- This is the rear anchor of a rod lock that holds the lifting arms of a patient lift.
- The lock ends in a fork with a gap of 8.6 mm, a slot 13 mm deep behind the eye and an M8 bolt. The fork reaches 9.4 mm past the bolt's axis.
- The eye's axis is horizontal, 30 mm in front of the axis of a vertical steel tube, 25 mm in diameter, which carries the part.
- A 32 mm cross tube runs parallel to the eye. Its axis lies 22 mm below the eye and crosses the vertical tube's axis. Stay clear of it.
- Load: a pull of 3940 N, forward and up to 54 degrees above the horizontal; 1.5 times that without yield.
- The fork turns by some 45 degrees in use.
- Damp air, daily washing. One per lift, 2,000 a year.

A flat eye fits a fork, so the part is laser-cut from 8 mm S355 plate, tumbled, welded to the tube and powder-coated. In the 8.6 mm gap it has 0.3 mm on each side when bare, and some 0.2 mm under a coat of 0.08 mm.

The eye has a radius of 10 about an 8.4 mm hole, and stays clear of the slot's floor at 13. The foot is flat and touches the tube 17.5 mm behind the eye, which leaves 8 mm for the fork to turn. Over a thickness of 8 mm the tube curves away by only 0.7 mm, so a straight cut is close enough to weld.

The steep pull bends the foot: 3190 N x 17.5 mm / 533 mm³ = 105 MPa, and with the direct pull 119, or 179 at the proof load. The width of 20 leaves 1.3 mm between the foot's lower corner and the cross tube; at 25 they would touch.

The part in FreeCAD (millimetres):

```python
"""Stem lug, lying flat: the eye's axis is z, and +y points forward on the lift.

LOCK_REAR is the eye's place on the lift: x runs rearward from the vertical tube's axis, z up from the floor.
"""

import FreeCAD as App
import Part
from FreeCAD import Vector

FRAME_D = 25
PIVOT_HOLE = 8.4
LUG_T = 8
LUG_R = 10
LOCK_REAR = Vector(-30, 0, 809)


def lug(width, reach, thickness):
    """An eye for an M8 bolt, whose flat foot lies at -y."""
    left = Vector(-width / 2, 0, 0)
    right = Vector(width / 2, 0, 0)
    foot = Part.makePolygon([
        left,
        Vector(-width / 2, -reach, 0),
        Vector(width / 2, -reach, 0),
        right,
    ])
    eye = Part.Arc(right, Vector(0, width / 2, 0), left).toShape()
    outline = Part.Wire(foot.Edges + [eye])
    body = Part.Face(outline).extrude(Vector(0, 0, thickness))
    return body.cut(Part.makeCylinder(PIVOT_HOLE / 2, thickness))


result = lug(2 * LUG_R, -LOCK_REAR.x - FRAME_D / 2, LUG_T)
Part.show(result)
```
